Every suspension arm of a small delivery vehicle swings on a fixed stainless sleeve, 16 mm in diameter and 150 mm long, with a bearing wanted in each of its two eyes, 400 bearings a year. The eyes are bored 20 mm, are 24 mm wide, and have their outer faces 145 mm apart; a 24 mm steel shim closes each end of the sleeve. Each bearing takes about 1.1 kN across the sleeve and 0.55 kN along it, swings through 25° at most, and gets grit, water and no grease.

A slow swing without grease suits acetal, which runs dry on stainless steel and doesn't rust. The bush is turned from rod and parted off, which needs no mould.

The body is 20.1 mm across, a press fit of 0.1 mm in the eye. Its last millimetre tapers to 19 mm, so it starts straight. Pressing closes the bore, so I turn that to 16.25 mm to keep it running free on the sleeve.

A 24 mm flange takes the push along the sleeve, at 550 N / 245 mm² = 2.2 MPa. It is 2.35 mm thick: two flanges and the arm make 149.7 mm, which leaves 0.3 mm of end play within the sleeve's length.

Across the sleeve the pressure is 1,100 / (16.25 × 26.35) = 2.6 MPa, which is light for acetal.

The model, in OpenSCAD:

```openscad
// Pivot bush.

$fn = 96;

ARM_EYE_W = 24;
BUSH_D = 20;
BUSH_PRESS = 0.1;
BUSH_BORE = 16.25;
BUSH_FLANGE_D = 24;
BUSH_FLANGE_T = 2.35;

BUSH_PROFILE = [
    [BUSH_FLANGE_D / 2, BUSH_FLANGE_T],
    [BUSH_FLANGE_D / 2, 0],
    [(BUSH_D + BUSH_PRESS) / 2, 0],
    [(BUSH_D + BUSH_PRESS) / 2, 1 - ARM_EYE_W],
    [BUSH_D / 2 - 0.5, -ARM_EYE_W]
];

rotate_extrude()
    polygon(concat(BUSH_PROFILE, [
        [BUSH_BORE / 2, -ARM_EYE_W],
        [BUSH_BORE / 2, BUSH_FLANGE_T]
    ]));
```
